- Keeps a 400 V motor winding off its iron core and off the metal tube through the core.
- Core: 66 mm outside, 26 mm bore, 35 mm long, 12 slots. Slots reach from 21 to 32.1 mm radius between 4.2 mm teeth, with 3.5 mm mouths.
- A rotor with a 66.6 mm bore turns round the core.
- Wire of 0.224 mm enters through the mouths. The winding's heads stand 12 mm off the insulated end faces.
- A cover with a 32 mm bore and a 1 mm wall closes each head and needs a seat.
- At one end a turning ring, 28.3 mm across, reaches inside the winding; keep 0.7 mm clear of it.
- At the other end the core's bare face seats on a shoulder of the tube. The shoulder is 28.25 mm across at the core and widens to 29.25 mm at 14 mm from it; don't touch it.
- Class B, flame-retardant. 50,000 a year.

Twelve slots, their mouths and both end faces all need covering, with no gap at the corners. Moulding the insulation over the core does this in one shot. Glass-filled, flame-retardant PBT suits class B.

The slot lining is 0.98 mm thick at the ends and 1.15 mm in the middle. That is the draft for cores that enter from both ends and meet halfway. The mouths keep a slit of 1.2 to 1.5 mm, ample for 0.224 mm wire. The end faces are 1 mm thick and 65 mm across, so they stay inside the rotor's bore.

A collar at each end holds the winding off the tube. It stands 13 mm above the end face: 12 for the head and 1 for the cover's wall. Outside it tapers from 32 to 31.8 mm, which lets the cover slide on with room for glue. Its 29.8 mm mouth clears the turning ring by 0.75 mm and, at the other end, the tube's shoulder by nearly 0.3 mm. Inside the collars the core's faces stay bare, so the shoulder meets iron.

The part in CadQuery (millimetres):

```python
"""Slot insulation. Lines the slots, their mouths and both faces of the stack; a collar at each end keeps the winding off the tube."""

from math import cos, radians, tan
import cadquery as cq

TUBE_D = 26
STACK_Z, STACK_L = 26, 35
STATOR_R = 33
SLOTS, TOOTH, SLOT_MOUTH = 12, 4.2, 3.5
SLOT_ROOT, SLOT_SHOULDER, SLOT_TOP = 21, 30.4, 32.1
LINER, SKIN = 1.15, 1  # insulation in the slots and elsewhere
SPOOL_BORE, SPOOL_R, COVER_R = 14.9, 16, 32.5  # its collars and covers
HEAD_H = 12
HEAD_Z = STACK_Z - SKIN - HEAD_H
COVER_Z = HEAD_Z - SKIN


def slot(z, length, inset=0):
    """One stator slot along x, between parallel teeth, with its mouth."""
    flank = [(x, x * tan(radians(180 / SLOTS)) - TOOTH / 2 / cos(radians(180 / SLOTS))) for x in (SLOT_ROOT, SLOT_SHOULDER)]
    side = [*flank, (SLOT_TOP, SLOT_MOUTH / 2)]
    room = cq.Workplane("XY", origin=(0, 0, z)).polyline([(x, -y) for x, y in side] + side[::-1]).close()
    if inset:
        room = room.offset2D(-inset, "intersection")
    room = room.extrude(length).edges("|Z and (not >X)").fillet(LINER + 0.5 - inset)
    mouth = cq.Workplane("XY", origin=(SLOT_TOP, 0, z)).box(5, SLOT_MOUTH - 2 * inset, length, centered=(True, True, False))
    return room.union(mouth)


def open_slots(room):
    """The given slot, repeated around the stack."""
    return (
        cq.Workplane("XY")
        .polarArray(0, 180 / SLOTS, 360, SLOTS)
        .eachpoint(lambda location: room.moved(location))
    )


def make_stator_stack():
    return (
        cq.Workplane("XY", origin=(0, 0, STACK_Z))
        .circle(STATOR_R)
        .circle(TUBE_D / 2)
        .extrude(STACK_L)
        .cut(open_slots(slot(STACK_Z, STACK_L).val()))
    )


MIDDLE = STACK_Z + STACK_L / 2

face = STACK_Z - SKIN
insulation = (
    cq.Workplane("XZ")
    .polyline([(SPOOL_BORE - 0.15, MIDDLE), (SPOOL_BORE - 0.15, STACK_Z), (SPOOL_BORE, COVER_Z), (SPOOL_R - 0.12, COVER_Z),
               (SPOOL_R, face), (COVER_R, face), (COVER_R + 0.2, MIDDLE)])
    .close()
    .revolve(360, (0, 0, 0), (0, 1, 0))
    .edges("%CIRCLE")
    .filter(lambda e: abs(e.radius() - SPOOL_R) < 0.01)
    .fillet(0.4)
)

# the slots narrow towards the middle of the stack
opening = slot(face - 1, 1, LINER - 0.17).faces(">Z").val()
room = cq.Solid.extrudeLinear(opening, cq.Vector(0, 0, STACK_L / 2 + SKIN), 0.52)

insulation = (
    insulation.cut(open_slots(room))
    .mirror("XY", (0, 0, MIDDLE), union=True)
    .cut(make_stator_stack())
)

result = insulation
```
